The robot's encoders keep their position from a lithium cell on a small circuit board. A technician must be able to take board and cell out at the rear of the base without opening anything else. This part closes that opening and carries the board on its inner side.

Datum: the middle of the opening, which is 88 mm wide and 48 mm high in a 3 mm plate. The plate has M4 threads at x = ±50, y = 0. The board is 84 x 44 mm, with M3 fixing points on a 76 x 36 mm rectangle, and must sit 8 mm behind the part's outer face, which is 6 mm off the inner side of a 2 mm sheet.

Neighbouring connectors and screw heads leave 132 x 66 mm free round the middle. Indoors, IP20, 200 a year.

The load is one small board, so a flat sheet will do. I laser-cut it from 2 mm 5052-H32.

At 112 x 56 mm it overlaps the opening by 12 mm at each end, where the screws need room, and by 4 mm above and below. That closes the gap and stays inside the free area. The corners have a 4 mm radius.

Two 4.5 mm holes, 100 mm apart, take the M4 screws. Four 4.2 mm holes take pressed-in standoffs 8 mm long, so the board stays on the cover when it is drawn out. Their heads lie flush with the outer face, so 8 - 2 = 6 mm of each stands out on the inner side. The board passes the opening with 2 mm to spare on every side.

CAD program (CadQuery, mm):

```python
"""Cell cover."""

import cadquery as cq

CLEARANCE = {3: 3.4, 4: 4.5, 5: 5.5, 6: 6.6, 8: 9}

STANDOFF_D = 4.2
CELL_BOARD_SPAN = (76, 36)
CELL_COVER = (112, 56)
CELL_COVER_T = 2
CELL_COVER_SPAN = 100

result = (
    cq.Workplane("XY")
    .box(*CELL_COVER, CELL_COVER_T, centered=(True, True, False))
    .translate((0, 0, -CELL_COVER_T))
    .edges("|Z")
    .fillet(4)
    .faces(">Z")
    .workplane(origin=(0, 0, 0))
    .rarray(CELL_COVER_SPAN, 1, 2, 1)
    .hole(CLEARANCE[4])
    .faces(">Z")
    .workplane(origin=(0, 0, 0))
    .rarray(*CELL_BOARD_SPAN, 2, 2)
    .hole(STANDOFF_D)
)
```
